A suction gripper's chamber is a hollow bar, 128 mm wide and 46 mm high, closed at each end by a flat plate of the same outline. Something must seal that joint against 0.8 bar of vacuum. The bar's skin is 3 mm thick, and 2 mm at a groove in each side. Two M5 screws, 90 mm apart and 17 mm below the upper edge, pull the plate on. Each goes into a blind thread in the end of a solid rib, 12 mm wide, which hangs from the bar's roof to 23 mm below the upper edge. It is opened now and then for cleaning, in a dusty packing hall at 5 to 40 °C. Yearly need: 800.

A sawn bar end isn't perfectly flat, and two screws can't press it evenly. A soft flat seal makes up the difference. I use 1 mm NBR sheet, which closes to about 0.85 mm when the screws are tight.

The gasket covers the whole 128 × 46 mm end, with 1.5 mm corners. A window would leave a limp frame only 3 mm wide, which has to be lined up with a thin wall. The full sheet seals wherever the wall falls.

Two 5.5 mm holes let the M5 screws through and hold the sheet in place while the plate goes on. Round each hole at least 3 mm of sheet is pressed onto the rib, so no air gets in past the screws. At 800 a year, a simple cutting die gives the outline and both holes in one stroke.

The part in CadQuery (millimetres):

```python
"""End gasket."""

import cadquery as cq

CLEAR = {2.5: 2.9, 3: 3.4, 4: 4.5, 5: 5.5, 6: 6.6, 8: 9.0, 10: 11.0, 12: 13.5}
GASKET = 1.0
CHAMBER = (128, 330, 46)
CHAMBER_PORTS = 90
CHAMBER_PORT_Z = 17


def end_holes():
    """On an end plate that lies flat, its upper edge on y = 0."""
    return [(side * CHAMBER_PORTS / 2, -CHAMBER_PORT_Z) for side in (-1, 1)]


gasket = (
    cq.Workplane("XY")
    .box(CHAMBER[0], CHAMBER[2], GASKET, centered=(True, False, False))
    .translate((0, -CHAMBER[2], 0))
    .edges("|Z")
    .fillet(1.5)
    .faces(">Z")
    .workplane(origin=(0, 0, 0))
    .pushPoints(end_holes())
    .hole(CLEAR[5])
)

result = gasket
```
